A pallet truck's battery slides out through its heel plate, and this part closes the opening and holds the pack in. One person draws hatch and pack out together by hand.

Datum: the pack's centre line at floor level of its bay, on the plate's outer face; y points outboard.

- Opening: y ±74, z 0 to 262.
- M6 threads in the heel plate: y −61 and 59, at z −19 and 282.
- Pack, 11.5 kg: M6 threads at y ±45, z 40 and 220. Its front is flush with the plate's outer face. It has a sunk hand grip, 100 x 32, centred at z 170.
- A pallet switch, 14 thick, begins at y 87. Pallets stop against it, so nothing else may stand out as far.
- The tower's edge slopes in from y 95 at z 260 to y 80 at z 294.

Allow a 1 g shock. Indoors, 200 a year.

The pack pushes on the hatch with 11.5 x 9.81 = 113 N at most, so a flat plate is enough: 4 mm S235, laser cut and powder coated. With M6 button heads it stands out about 7 mm, half as far as the pallet switch.

Four screws hold it to the heel plate and four more to the pack, so undoing the outer four frees both as one unit. A slot of 100 x 32 lies over the pack's own grip, and the hand pulls on the pack itself. Together they weigh about 13 kg.

The plate spans y ±85, which laps the opening by 11 mm on each side and stops 2 mm short of the pallet switch. Its upper outboard corner is cut off to follow the tower's slope. All corners are rounded, since hands work here. Left square from the laser, the slot's edges would cut into fingers that lift 13 kg, so they are rounded to 1 mm on the outer face before coating.

CAD program (build123d, mm):

```python
"""Battery hatch. The brief's datum lies at x = 0, y = 211, z = 165 here, and the hatch stands out towards -x."""

import math
from build123d import *

CUT = Mode.SUBTRACT
END = Plane.YZ
CLEAR = {3: 3.4, 4: 4.5, 5: 5.5, 6: 6.6, 8: 9, 10: 11, 12: 13.5}  # ISO 273 clearance holes


def grid(us, vs):
    return [(u, v) for u in us for v in vs]


TOWER_HALF = 340
TOWER_KNEE = 345
TOWER_TOP_HALF = 190
TOWER_TOP = 695
SIDE_T = 8
TOWER_LEAN = math.degrees(math.atan2(TOWER_HALF - TOWER_TOP_HALF, TOWER_TOP - TOWER_KNEE))
SHELF_Z = 155
SHELF_T = 10
SHELF_TOP = SHELF_Z + SHELF_T
BATTERY = (155, 140, 260)
BATTERY_Y = 211
BATTERY_SCREWS = grid((-45, 45), (40, 220))
GRIP_SLOT, GRIP_Z = (100, 32), 170  # a hand reaches through the hatch into the pack's recessed grip
GRIP_EDGE_R = 1  # on the slot's outer edge, for the fingers; rounded before coating
BATTERY_TOP = SHELF_TOP + BATTERY[2]
HATCH_T, HATCH_SCREWS = 4, [*grid((150, 270), (146,)), *grid((150, 270), (447,))]  # the battery slides out with its hatch


def path(corners, closed=False):
    """Lines through corners (u, v), each rounded by its third number."""
    ends, edges = [], []
    for k, corner in enumerate(corners):
        p, r = Vector(*corner[:2]), corner[2] if len(corner) > 2 else 0
        if not r:
            ends.append((p, None, p))
            continue
        a, b = ((Vector(*corners[j % len(corners)][:2]) - p).normalized() for j in (k - 1, k + 1))
        half = math.radians(a.get_angle(b)) / 2
        ends.append((p + a * r / math.tan(half), p + (a + b).normalized() * (r / math.sin(half) - r), p + b * r / math.tan(half)))
    for k, (start, middle, end) in enumerate(ends):
        if middle is not None:
            edges.append(Edge.make_three_point_arc(start, middle, end))
        if (closed or k + 1 < len(ends)) and (ends[(k + 1) % len(ends)][0] - end).length > 1e-6:
            edges.append(Edge.make_line(end, ends[(k + 1) % len(ends)][0]))
    return Wire(edges)


def outline(*corners):
    return Face(path(corners, True))


def rectangle(u0, u1, v0, v1, r=0):
    return outline((u0, v0, r), (u1, v0, r), (u1, v1, r), (u0, v1, r))


def prism(face, plane, start, end, mode=Mode.ADD):
    """Extrudes a sketch on END from start to end along x."""
    way = Vector(*map(abs, plane.z_dir))
    extrude(Pos(way * start) * (plane * face), amount=end - start, dir=way, mode=mode)


def rounds(d, plane, places, start, end, mode=Mode.ADD):
    prism(Sketch([Pos(*p) * Face(Wire.make_circle(d / 2)) for p in places]), plane, start, end, mode)


def holes(d, plane, places, start, end):
    rounds(d, plane, places, start, end, CUT)


def around(centre, places):
    return [(centre[0] + u, centre[1] + v) for u, v in places]


def tower_half(z, inside=0):
    return TOWER_HALF - (z - TOWER_KNEE) * math.tan(math.radians(TOWER_LEAN)) - inside / math.cos(math.radians(TOWER_LEAN))


def grip_slot():
    return rectangle(-GRIP_SLOT[0] / 2, GRIP_SLOT[0] / 2, -GRIP_SLOT[1] / 2, GRIP_SLOT[1] / 2, 12)


inner, outer, low, high = BATTERY_Y - BATTERY[1] / 2 - 15, BATTERY_Y + BATTERY[1] / 2 + 15, HATCH_SCREWS[0][1] - 12, HATCH_SCREWS[-1][1] + 12
with BuildPart() as hatch:
    prism(outline((inner, low, 8), (outer, low, 8), (outer, BATTERY_TOP, 20), (tower_half(high, SIDE_T), high, 8), (inner, high, 8)), END, -HATCH_T, 0)
    holes(CLEAR[6], END, [*HATCH_SCREWS, *around((BATTERY_Y, SHELF_TOP), BATTERY_SCREWS)], -HATCH_T, 0)
    prism(Pos(BATTERY_Y, SHELF_TOP + GRIP_Z) * grip_slot(), END, -HATCH_T, 0, CUT)
    fillet([e for e in hatch.edges().group_by(Axis.X)[0] if abs(e.center().Z - SHELF_TOP - GRIP_Z) < GRIP_SLOT[1] / 2 + 1], GRIP_EDGE_R)

result = hatch.part
```
